**Background:** A tool changer's arm moves 115 mm up and down with a tool in each claw. During that stroke a fixed guide must hold its angle, whatever play the drive has.

**Requirements**
- The arm's shaft stands 51 mm from the inner face of the gearbox lid, parallel to it. The guide is mounted on that face.
- An ear on the shaft, 9.96 mm wide and 7 mm high, reaches 42 mm from the axis, parallel to the lid. The round body behind it has a radius of 30 mm.
- At both ends of the stroke the ear must swing past freely. Between its two end positions 108 mm of height is free.
- The claws, 265 mm from the axis, may stray 0.3 mm sideways.
- The ear may arrive up to 1 mm off line.
- The lid has two clearance holes for M6, 76 mm apart, one above the other. They stand 44.5 mm from the shaft's axis, measured along the lid toward the ear's side, and evenly about the middle of the free height. Under the screws' heads the lid is 5 mm thick.
- Side load is light: the guide takes up play and carries no drive torque. Oil mist, two passes a change. 120 a year.

What counts is the distance from the lid to the slot. I make the guide a solid block whose side face lies on the lid, with the slot's flanks parallel to that face. The clearance in the screw holes then shifts the block only along the slot or in its depth, where it does no harm.

The slot is 10 mm wide, 0.04 mm more than the ear. At the middle of their overlap, 38 mm from the axis, this gives 0.04 × 265 / 38 = 0.28 mm at the claws. The slot is 10 mm deep and leaves 2 mm beyond the ear's tip.

The block is 106 mm high, so the ear clears it by 1 mm at either end. Over the last 3 mm each flank falls back by 1 mm, to catch an ear that comes in off line.

Steel slides on steel here, and wear would go straight into the claws' error. The block is milled from 16MnCr5, case hardened, then ground on the face that lies on the lid and, measured from there, on the slot's flanks.

The model, in CadQuery:

```python
"""Arm guide. z points up, along the arm's shaft, whose axis stands at x = 255, y = -72. The lid's inner face is at x = 306."""

import cadquery as cq

ARM_OFFSET = (255, 72)  # the arm shaft's axis: x, and y with its sign turned


def symmetric(half):
    """A whole outline from its right half."""
    return half + [(-x, z) for x, z in reversed(half)]


def wide(width, middle=0):
    return middle - width / 2, middle + width / 2


ARM_AXIS = (ARM_OFFSET[0], -ARM_OFFSET[1])
BOX_X = (198, 306)
ROLLER = 19
ARM_DROP = 115
LEVER_PIVOT = (245, 70)
COLLAR_Z = LEVER_PIVOT[1] + ARM_DROP / 2
CAP_SEAT = COLLAR_Z + ROLLER / 2
CAP_TALL = 21
EAR_REACH = 42
EAR_WIDTH = 10
EAR_HEIGHT = 7
GUIDE_X, GUIDE_Y = (ARM_AXIS[0] - 15, BOX_X[1]), (ARM_AXIS[1] - 55, ARM_AXIS[1] - 34)
GUIDE_Z, GUIDE_FLOOR, GUIDE_FLARE = (CAP_SEAT + CAP_TALL - ARM_DROP + 1, CAP_SEAT + CAP_TALL - EAR_HEIGHT - 1), ARM_AXIS[1] - EAR_REACH - 2, (1, 3)
GUIDE_SCREWS = [(sum(GUIDE_Y) / 2, z) for z in wide(76, sum(GUIDE_Z) / 2)]  # (y, z)
GUIDE_SLOT = [(ARM_AXIS[0] + x, z) for x, z in symmetric([(EAR_WIDTH / 2 + GUIDE_FLARE[0], GUIDE_Z[0]), (EAR_WIDTH / 2, GUIDE_Z[0] + GUIDE_FLARE[1]),
                                                          (EAR_WIDTH / 2, GUIDE_Z[1] - GUIDE_FLARE[1]), (EAR_WIDTH / 2 + GUIDE_FLARE[0], GUIDE_Z[1])])]

# M6x20 screws
D, LENGTH, GRIP, PITCH = 6, 20, 5, 1
THREAD_DEPTH = LENGTH - GRIP + 2 * PITCH  # two pitches past the tips

guide = cq.Workplane("XY", origin=(GUIDE_X[0], GUIDE_Y[0], GUIDE_Z[0])).box(
    GUIDE_X[1] - GUIDE_X[0], GUIDE_Y[1] - GUIDE_Y[0], GUIDE_Z[1] - GUIDE_Z[0], centered=False
)
slot = cq.Workplane("XZ", origin=(0, GUIDE_Y[1], 0)).polyline(GUIDE_SLOT).close().extrude(GUIDE_Y[1] - GUIDE_FLOOR)
guide = guide.cut(slot)

# Tapped holes; the tap drill runs two pitches further.
screw_face = cq.Workplane("YZ", origin=(GUIDE_X[1], 0, 0)).pushPoints(GUIDE_SCREWS)
threads = screw_face.circle(D / 2).extrude(-THREAD_DEPTH)
tap_drills = screw_face.circle((D - PITCH) / 2).extrude(-(THREAD_DEPTH + 2 * PITCH))
guide = guide.cut(threads).cut(tap_drills)

result = guide
```
